- Sits between a blower motor and the 2 mm plate it is bolted to, and holds the seal that keeps humid incubator air out of the motor.
- Seal: rubber lip seal for a 6 mm shaft, 12.2 mm outside as supplied, 2 mm thick. Motor face and plate must trap it endways.
- Motor: 58 mm across, with two M4 threads 19 mm either side of the shaft. The screws come through the plate from below.
- The insulation round the motor has a 60 mm hole.
- Air at 37 °C, near saturation, up to 200 Pa. 3,000 a year.

The seal is 2 mm thick and must be trapped between two flat faces, so the plate is 2 mm as well. Thinner would crush the seal, and thicker would let it creep along the shaft.

That makes it a flat disc, laser-cut from stainless 304 because humid air reaches its bore. Tumbling takes off the burrs that could cut the rubber.

The bore is 12 mm, so the 12.2 mm seal presses in and does not turn with the shaft. Two 4.5 mm holes let the M4 screws through to the motor, which clamps the disc without further fixings.

The disc is 52 mm across. That keeps 4.7 mm of metal outside the screw holes, gives the motor a broad seat, and stays inside the motor's 58 mm outline and the insulation.

The model, in build123d:

```python
"""Spacer plate. Lies between motor and plate, and holds the shaft's lip seal."""

from build123d import *

CLEAR = 4.5
GLAND = 2
GLAND_D = 12
MOTOR_SCREWS = [(0, -19), (0, 19)]
ON = (Align.CENTER, Align.CENTER, Align.MIN)
CUT = Mode.SUBTRACT


def holes(plane, diameter, spots, reach=5):
    with Locations(*[plane.location * Pos(x, y) for x, y in spots]):
        Cylinder(diameter / 2, 2 * reach, mode=CUT)


def stepped(*steps, bore=0):
    """A round piece from (diameter, from z, to z)."""
    with BuildPart() as piece:
        for diameter, z0, z1 in steps:
            with Locations((0, 0, z0)):
                Cylinder(diameter / 2, z1 - z0, align=ON)
        if bore:
            holes(Plane.XY, bore, [(0, 0)], 100)
    return piece.part


with BuildPart() as spacer:
    add(stepped((52, 0, GLAND), bore=GLAND_D))
    holes(Plane.XY, CLEAR, MOTOR_SCREWS)

result = spacer.part
```
